- Body of a sealed box for 25 wafers of 300 mm; 60,000 a year.
- Datum: wafers' axis; y rearward, z up.
- Door 365 x 307, middle z 163.5, face y -166, back 3.2 smaller all round; its seal needs a flat ledge at y -145.
- Four latch tips, 24 wide, at x ±129, reach 156.8 above and below the door's middle; front faces y -156, 40 N forward each.
- Clamped wafers: axis y 2.5, mid-planes z 43.5 to 283.5, pitch 10. Loose, they lie 2.1 lower and 2.5 forward.
- Shelf combs enter from the front: x ±151.3 to ±153.8, y -80 to 67.5.
- Hoist flange slides on from the rear: feet y -44 to 25, near x ±47 in front and closing in 5 degrees to ±41 at the rear, 150 N up.
- Side handles: arms at z 240 and 90, 75 N each.
- Bottom plate slides on from the rear, close under the floor: z 26.5 at y -141.5, rising 0.6 degrees rearward.
- Conveyor: 390 wide at z 0.
- -20 to 60 °C; washed.

One polycarbonate moulding keeps the wafers' air behind a single seal. The core leaves through the door opening, so roof, floor and rear walls close in toward the back; slides form the outside. The four beads that hold the shelf combs stand 0.5 mm in the core's way, so the core needs a small lifter at each. The walls round the wafers are 3.5 mm.

The well leaves the door 0.6 mm at its mouth. Eight ribs start as ramps, then close to 0.2 mm from the door's smaller back, which centres it.

Each latch bites behind a 2.5 mm lug. With 40 N at 1.8 mm from its root, the lug sees about 3 MPa. The pockets behind open to the rear, so short cores can leave.

Three V blades a side stand behind the wafers. Their 110 degree seats let a wafer slide up when pushed and down when released; in its loose place it is 0.8 mm clear.

Flange, handles and plate each slide onto pairs of L rails, tapered 0.6 degrees for release and easy entry. Catches keep them from sliding back. Low ribs stiffen the roof round the flange.

The part in build123d (millimetres):

```python
"""Shell."""

from functools import cache
from math import radians, tan
from build123d import *

DATUM = -3  # feet of the port's pins; the box stands clear of this plane, on the pins alone
MID, FACE = DATUM + 166.5, -166  # middle and face of the door
WAFER_R, WAFER_T, SLOTS, PITCH = 150, 0.775, 25, 10
SEATS = [MID + (k - SLOTS // 2) * PITCH for k in range(SLOTS)]  # V seats, centred on the door so that it fits either way up
SHIFT = 2.5
PLAY, SNUG, DRAFT, FINE_DRAFT = 0.2, 0.04, 1, 0.6
WALL, EDGE_R, BACK = 3.5, 5, 171
FRAME_W, FRAME_H, FRAME_R, FRAME_T = 385, 327, 23, 3.5
DOOR_W, DOOR_H, DOOR_R, DOOR_GAP = 365, 307, 13.5, 0.6
WELL_DEPTH, WELL_WALL = 21, 4.4
STEP, GUIDE_AT, GUIDE_RAMP = 3.2, (-110, 110), (3, 7.5)  # the door's back is smaller than its face, and ribs in the well centre it
KEEPER, KEEPER_T = DOOR_H / 2 - 2.5, 2.5  # the lugs behind which the latches bite
NECK = FACE + WELL_DEPTH + WALL  # where the body leaves the frame
ROOF_Z, FLOOR_Z = 309, 26.5  # outside, at the neck
SIDE_X, SIDE_FRONT, SIDE_REAR = 161, -37, 66  # the stepped-in wall behind the shelves
SIDE = [(174, NECK - 10), (171, -48), (SIDE_X, SIDE_FRONT), (SIDE_X - 1, SIDE_REAR), (143, 86), (130, 120), (111, BACK)]
CHANNEL = [(79, BACK), (72, 163), (70.5, 147), (50, 147), (48, 163)]
CHANNEL_R, CORNER_R = 9, 6
RIB_T = 3
LONG_RIB, SHORT_RIB, BENT_RIB = [(72, -91), (130, 73)], [(83, -59), (52, -45.5)], [(94, 141), (76, 62), (108, 11)]
TRACK_X, TRACK_WEB, TRACK_TOP, TRACK_T, TRACK_END = 195, 179, 33.5, 4.3, 72  # conveyor rails
TRACK_HOLE_X, TRACK_HOLE_D = 188, 10
BACKSTOP_X, BACKSTOP_H, BACKSTOP_LEAN = (52, 58.5, 65), 4.4, 35  # V seats on the channels' noses
RAIL_L, RAIL_T, RAIL_TOE, RAIL_GAP, HANDLE_GAP = 70, 3.5, 4, 3, 4.5  # L rails for flange, handles and bottom plate
ROOF_RAIL_X, FLOOR_RAIL_X = 43.1, 54
FINGER, CATCH = 22, 0.8  # a handle's snap finger and what it rides over
SLOT_X = 151.3
COMB_T = 2.5
COMB_FRONT = -80
GUIDE_H = 6
BEAD = 0.5
FLANGE_TOP = 337
SKIRT_ANGLE = 5
SKIRT_Z = 314.5
STOP_X, STOP_Y = (7, 54), -44
STRUT_X = (1, 8)
STRUT_Z = SKIRT_Z - 2.9
FLANGE_CATCH = 48
HANDLE_T = 4
ARMS = (240, 90)  # top faces
FORK_X = (135, 148)
FORK_Y = (78, 99)
PLATE_Z = 18
PLATE_T = 2.5
CLIP_X = 65
CLIP_TIP = 116
CLIP_LEAN = 12
KEY_X = 129
LATCH_W = 24
LATCH_Z = 10
BITE = 5.8


def slope(angle):
    return tan(radians(angle))


def roof(y):
    return ROOF_Z - (y - NECK) * slope(DRAFT)


def floor(y):
    return FLOOR_Z + (y - NECK) * slope(FINE_DRAFT)


def both_sides(half):
    return [*half, *((-x, *rest) for x, *rest in reversed(half))]


def pair(shape):
    return [shape, shape.mirror(Plane.YZ)]


def box(x0, x1, y0, y1, z0, z1):
    return Solid.make_box(x1 - x0, y1 - y0, z1 - z0, Plane((x0, y0, z0)))


def outline(points, inset=0):
    """A polygon; a third number in a point rounds that corner."""
    area = sum(a[0] * b[1] - a[1] * b[0] for a, b in zip(points, [*points[1:], points[0]]))
    with BuildSketch() as sketch:
        Polygon(*(p[:2] for p in points[:: 1 if area > 0 else -1]))  # anticlockwise
        for x, y, *radius in points:
            if radius:
                fillet(sketch.vertices().sort_by_distance((x, y))[0], *radius)
        if inset:
            offset(amount=-inset, kind=Kind.INTERSECTION)
    return sketch.sketch


def prism(shape, start, end, taper=0, plane=Plane.XY):
    """A sketch or a list of points, extruded along the plane's normal and narrowing toward end."""
    with BuildPart() as body:
        with BuildSketch():
            add(outline(shape) if isinstance(shape, list) else shape)
        extrude(amount=abs(end - start), taper=taper)
    return plane.offset(start).location * (body.part if end > start else body.part.mirror(Plane.XY))


def peg(d, start, end, taper=FINE_DRAFT):
    """A round pin or hole along z, narrowing toward end."""
    high = abs(end - start)
    return Solid.make_cone(d / 2, d / 2 - high * slope(taper), high, Plane((0, 0, start), z_dir=(0, 0, end - start)))


def rectangle(x0, x1, y0, y1):
    return [(x0, y0), (x1, y0), (x1, y1), (x0, y1)]


def between(margin=0):
    """All that lies between the shell's bottom and top, less a margin."""
    return prism([(-200, floor(-200) + margin), (200, floor(200) + margin), (200, roof(200) - margin), (-200, roof(-200) - margin)], -250, 250, plane=Plane.YZ)


def door_outline(inset=0):
    return outline([(x, y, max(DOOR_R - inset, 4)) for x, y in rectangle(inset - DOOR_W / 2, DOOR_W / 2 - inset, inset - DOOR_H / 2, DOOR_H / 2 - inset)])


def round_edge(along_x, along_y):
    """Places on the four edges of the door, their x pointing outward."""
    sides = ((DOOR_H, (90, 270), along_x), (DOOR_W, (0, 180), along_y))
    return [Rot(0, 0, a) * Pos(edge / 2, at) for edge, turns, places in sides for a in turns for at in places]


def rail(gap=RAIL_GAP, play=0, wedged=False):
    """A tapered L rail along z on the wall y = 0, its toe toward -x; with play, the channel that takes it, which may wedge on its stem."""
    back, tip, under, top, stem = RAIL_T + play, -RAIL_TOE - play, gap - play, gap + RAIL_T + play, SNUG if wedged else -play
    return prism([(stem, -2.4), (back, -2.4), (back, top), (tip, top), (tip, under), (stem, under)], 0, RAIL_L + play, FINE_DRAFT)


def rearward(origin, across, turn=0):
    """A place whose z runs toward the back of the box."""
    return Pos(origin) * Rot(0, 0, turn) * Plane((0, 0, 0), across, (0, 1, 0)).location


DOOR = rearward((0, FACE, MID), (1, 0, 0))
ROOF_RAIL = rearward((ROOF_RAIL_X, STOP_Y - 1, roof(STOP_Y)), (-1, 0, 0), SKIRT_ANGLE)
FLOOR_RAIL = rearward((FLOOR_RAIL_X, SIDE_FRONT, floor(SIDE_FRONT)), (1, 0, 0))
SIDE_RAILS = [rearward((SIDE_X, SIDE_FRONT - 1, z - HANDLE_T - RAIL_T - 0.7), (0, 0, 1)) for z in ARMS]
PLATE_CATCH, HANDLE_CATCH = CLIP_TIP + 4, RAIL_L + FINGER
KEYS = [Pos(KEY_X, 0), Pos(-KEY_X, 0) * Rot(0, 0, 180)]
LATCHES = [key * Rot(0, 0, a) for key in KEYS for a in (0, 180)]


@cache
def hull(inset=0):
    """The stepped body behind the frame, or the room at a distance inside it."""
    half = SIDE + CHANNEL
    with BuildPart() as body:
        with BuildSketch() as plan:
            with BuildLine():
                Polyline(both_sides(half[::-1]))
                ThreePointArc(half[-1], (0, BACK), both_sides(half)[len(half)])
            make_face()
            for x, y in half[1:]:
                fillet([plan.vertices().sort_by_distance((s * x, y))[0] for s in (1, -1)], CHANNEL_R if y == CHANNEL[2][1] else CORNER_R)
            if inset:
                offset(amount=-inset, kind=Kind.INTERSECTION)
        extrude(amount=FLANGE_TOP)
        add(between(inset), mode=Mode.INTERSECT)
        faces = body.faces().sort_by(Axis.Z)
        fillet([e for e in faces[0].edges() + faces[-1].edges() if e.center().Y > NECK], EDGE_R - inset)
    return body.part


def pockets(length=WELL_DEPTH):
    """The four latch pockets behind the keepers; open to the back, outside the seal."""
    grown = length * slope(FINE_DRAFT)
    mouth = rectangle(-LATCH_W / 2 - 1 - grown, LATCH_W / 2 + 1 + grown, KEEPER - PLAY - grown, KEEPER + BITE + 0.3 + grown)
    return [DOOR * place * prism(mouth, LATCH_Z - SNUG + length, LATCH_Z - SNUG, FINE_DRAFT) for place in LATCHES]


def crest(path, front, rear, high):
    """A rib on the roof that rises and falls between two values of y."""
    middle = (front + rear) / 2
    with BuildPart() as rib:
        with BuildSketch(Plane.XY.offset(roof(BACK) - 1)):
            SlotArc(path, RIB_T + 0.4)
        extrude(amount=15, taper=DRAFT)
        with BuildSketch(Plane.YZ):
            with BuildLine():
                ThreePointArc((front, roof(front)), (middle, roof(middle) + high), (rear, roof(rear)))
                Polyline((front, roof(front)), (front, roof(front) - 1), (rear, roof(rear) - 1), (rear, roof(rear)))
            make_face()
        extrude(amount=TRACK_X, mode=Mode.INTERSECT)
    return rib.part


def backstop():
    """Three columns of V seats; they lie behind and above the shelved wafers, clear of the robot's lift."""
    root = WAFER_R + WAFER_T / 2 * slope(BACKSTOP_LEAN)
    tip = root - BACKSTOP_H * slope(BACKSTOP_LEAN)
    teeth = [p for z in SEATS for p in ((tip, z - BACKSTOP_H), (root, z), (tip, z + BACKSTOP_H))]
    with BuildPart() as columns:
        with BuildSketch(Plane.YZ):
            Polygon((root + 15, SEATS[0] - PITCH), *teeth, (root + 15, SEATS[-1] + PITCH))
        revolve(axis=-Axis.Z, revolution_arc=30)
        with BuildSketch(), Locations([(x, 0) for x in BACKSTOP_X]):
            Polygon((-1.3, 125), (1.3, 125), (1.6, 149), (-1.6, 149), align=None)
        extrude(amount=ROOF_Z, mode=Mode.INTERSECT)
    return Pos(0, SHIFT) * columns.part


def track():
    """A conveyor rail: ledge, web and running flange."""
    inner, under, tail = TRACK_WEB - WALL, TRACK_TOP - WALL, [(TRACK_X, TRACK_END), (126, 120)]
    section = [(125, under), (inner - 0.3, under), (inner + 0.3, 0), (TRACK_X, 0), (TRACK_X, TRACK_T - 0.2), (TRACK_WEB, TRACK_T), (TRACK_WEB, TRACK_TOP, WALL), (125, TRACK_TOP + 0.6)]
    with BuildPart() as runner:
        add(prism(section, -FACE, -BACK, plane=Plane.XZ))
        # the gusset at its end stops short of the wall, to let the bottom plate slide past
        gusset = prism([(SIDE_X, under + 1), (SIDE_X + 1, PLATE_Z), (inner + 1, 0), (inner + 1, under + 1)], -TRACK_END, -BACK, plane=Plane.XZ)
        add(gusset & prism([*tail, *((x, y - 4) for x, y in tail[::-1])], TRACK_TOP, 0, FINE_DRAFT))
        add(prism([(165, FACE), (TRACK_X, FACE, 5), *tail, (150, SIDE_REAR), (150, SIDE_FRONT)], 0, MID), mode=Mode.INTERSECT)
        add(Pos(TRACK_HOLE_X, 0) * peg(TRACK_HOLE_D, 0, 5), mode=Mode.SUBTRACT)
    return runner.part


def ramp(at, base, top, lean=0):
    """The side of a catch: steep toward the door, sloping toward the back."""
    return [(at - abs(top - base) * slope(lean), base), (at, top), (at + 1, top), (at + 9, (base + top) / 2), (at + 10, base)]


@cache
def make_shell():
    well = -DOOR_GAP - WELL_WALL
    start, knee, end = map(Vector, BENT_RIB)
    with BuildPart() as shell:
        for depth in (0, FRAME_T - 0.5):
            with BuildSketch(Plane(DOOR).offset(depth)):
                add(outline([(x, y, FRAME_R) for x, y in rectangle(-FRAME_W / 2, FRAME_W / 2, -FRAME_H / 2, FRAME_H / 2)]))
        for depth, inset in ((FRAME_T, well), (WELL_DEPTH + WALL, well), (WELL_DEPTH + WALL + 0.5, 19)):
            with BuildSketch(Plane(DOOR).offset(depth)):
                add(door_outline(inset))
        loft(ruled=True)
        fillet(shell.edges().filter_by_position(Axis.Y, NECK - 0.1, NECK + 0.1), EDGE_R)
        fillet(shell.faces().sort_by(Axis.Y)[0].edges(), 1.5)
        add(hull())
        add(pair(track()))
        # ribs that spread the hoist's load over the roof, and the flange's stop
        add(pair(crest(Edge.make_line(*LONG_RIB), -105, 80, 6.5)))
        add(pair(crest(Edge.make_line(*SHORT_RIB), -100, 20, 4.5)))
        add(pair(crest(Wire([Edge.make_line(start, knee), Edge.make_tangent_arc(knee, knee - start, end)]), -15, 147, 7)))
        add(pair(prism(rectangle(*STOP_X, STOP_Y - RIB_T, STOP_Y), roof(STOP_Y) - 1, SKIRT_Z - 0.5, DRAFT)))
        # rails, and the catches behind which the snap fingers drop
        add(pair(ROOF_RAIL * rail()) + pair(FLOOR_RAIL * rail()))
        base, middle = roof(FLANGE_CATCH) - 1, sum(STRUT_X) / 2
        seat = [(FLANGE_CATCH - 4, base), (FLANGE_CATCH - 3.5, STRUT_Z - PLAY), (FLANGE_CATCH, STRUT_Z - PLAY)]
        add(pair(prism(seat + ramp(FLANGE_CATCH, base, SKIRT_Z - 0.5)[1:], middle - 2, middle + 2, plane=Plane.YZ)))
        add(pair(prism(ramp(PLATE_CATCH, floor(PLATE_CATCH) + 1, PLATE_Z + PLATE_T + 2, CLIP_LEAN), CLIP_X - RIB_T / 2, CLIP_X + RIB_T / 2, plane=Plane.YZ)))
        for place in SIDE_RAILS:
            add(pair(place * rail(HANDLE_GAP)))
            add(pair(place * prism([p[::-1] for p in ramp(HANDLE_CATCH, -3, CATCH)], -RAIL_TOE - 3.3, -RAIL_TOE - 0.5, plane=Plane.YZ)))
        for z in [arm + dz for arm in ARMS for dz in (-5.7, -0.2)]:  # forks for the handles' tails
            add(pair(prism(rectangle(*FORK_X, z, z + 2.5), -FORK_Y[0], -FORK_Y[1], FINE_DRAFT, Plane.XZ)))
        # the door's well and the wafers' room
        add(DOOR * prism(door_outline(-DOOR_GAP), 0, WELL_DEPTH, FINE_DRAFT), mode=Mode.SUBTRACT)
        add([hull(WALL) - pair(backstop()), *pockets()], mode=Mode.SUBTRACT)
        # ramped ribs that lead the door in and centre it, and a keeper for each latch
        lead = prism([(DOOR_GAP + 1, GUIDE_RAMP[0] - 1), (-STEP, GUIDE_RAMP[1]), (-STEP, WELL_DEPTH), (DOOR_GAP + 1, WELL_DEPTH)], -RIB_T, RIB_T, plane=Plane.XZ)
        lead &= prism(rectangle(0.15 - STEP, DOOR_GAP + 1, -RIB_T / 2, RIB_T / 2), WELL_DEPTH, 0, FINE_DRAFT)
        add([DOOR * place * lead for place in round_edge(GUIDE_AT, GUIDE_AT)])
        add([DOOR * place * box(-LATCH_W / 2 - 0.8, LATCH_W / 2 + 0.8, KEEPER, KEEPER + BITE, LATCH_Z - KEEPER_T, LATCH_Z - SNUG) for place in LATCHES])
        # guides for the shelf combs, with beads behind which the combs click
        guide = prism([(SLOT_X - 3, SIDE_FRONT), (SLOT_X - 1, SIDE_FRONT), (SLOT_X + 0.05, 73), (SLOT_X - 4.2, 78)], 0, ROOF_Z)
        add(pair((guide & between(1.5)) - between(WALL + GUIDE_H)))
        y = COMB_FRONT - SNUG
        for z, way in ((floor(y) + WALL, 1), (roof(y) - WALL, -1)):
            add(pair(prism([(y - 7, z - way), (y - 2.5, z + way * BEAD), (y - BEAD, z + way * BEAD), (y + 1, z - way)], SLOT_X - 0.9, SLOT_X + COMB_T, plane=Plane.YZ)))
    return shell.part


result = make_shell()
```
